On the spindle of a driven tool holder this piece passes a clamping force of 5.5 kN from the tail bearing's inner ring to a bevel gear, and its length sets the preload of the spindle's two tapered bearings at 400 N. Starting at the gear's hub face, which is 26 mm across with a 19 mm hexagon hole, the spindle is 18.9 mm thick for 25.5 mm, tapers to 15 mm by 27.5 mm and goes on at 15 mm; the bearing's inner ring begins at a nominal 31.75 mm, and its end face is only 20 mm across, with the cage standing close outside it. It turns at up to 6,000 rpm in grease inside a 30 mm bore, and 300 a year are wanted.

The two ends need different diameters. At the gear the ring has to bridge the hexagon's edge, so I make it 24 mm outside and 19 mm inside. At the bearing it may touch only the inner ring, so the last 3 mm cone down to 20 mm and clear the cage.

The bore follows the spindle: 19 mm over the thick part, then a short taper to 15.1 mm, which centres the spacer on the tail seat.

The small end carries the highest stress. It has 135 mm² of face, so 5.5 kN gives 41 MPa, easy for 42CrMo4 without hardening.

It is turned from bar in one chucking and parted off long. The end faces are then ground parallel, to the length that gives 400 N in that particular holder. Nominal length is 31.75 mm.

CAD program (OpenSCAD, mm):

```openscad
// Spacer.

$fn = 96;

REAR = 55.5;
TAIL_BEARING = [15, 35, 11.75, 11, 10];
SPUR_M = 1.5;
SPUR_TEETH = 20;
OFFSET = SPUR_M * SPUR_TEETH;
HUB_END = 8;
SPIGOT_L = 2.5;
TAIL_X = REAR - SPIGOT_L + TAIL_BEARING[2];  // back of that bearing's cone
SPACER = [19, 24, TAIL_X - TAIL_BEARING[3] - OFFSET + HUB_END];  // ground to suit, until the bearings have 400 N of preload
SPACER_END = [15.1, 20, 3];

bore = SPACER[0];
outside = SPACER[1];
length = SPACER[2];
end_bore = SPACER_END[0];
end_d = SPACER_END[1];
end_l = SPACER_END[2];

// Revolves an outline of [diameter, z] about the z axis.
module spun(points) {
    rotate_extrude()
        polygon([for (p = points) [p[0] / 2, p[1]]]);
}

spun([
    [bore, 0],
    [outside, 0],
    [outside, length - end_l],
    [end_d, length],
    [end_bore, length],
    [end_bore, length - end_l],
    [bore, length - end_l - 2]
]);
```
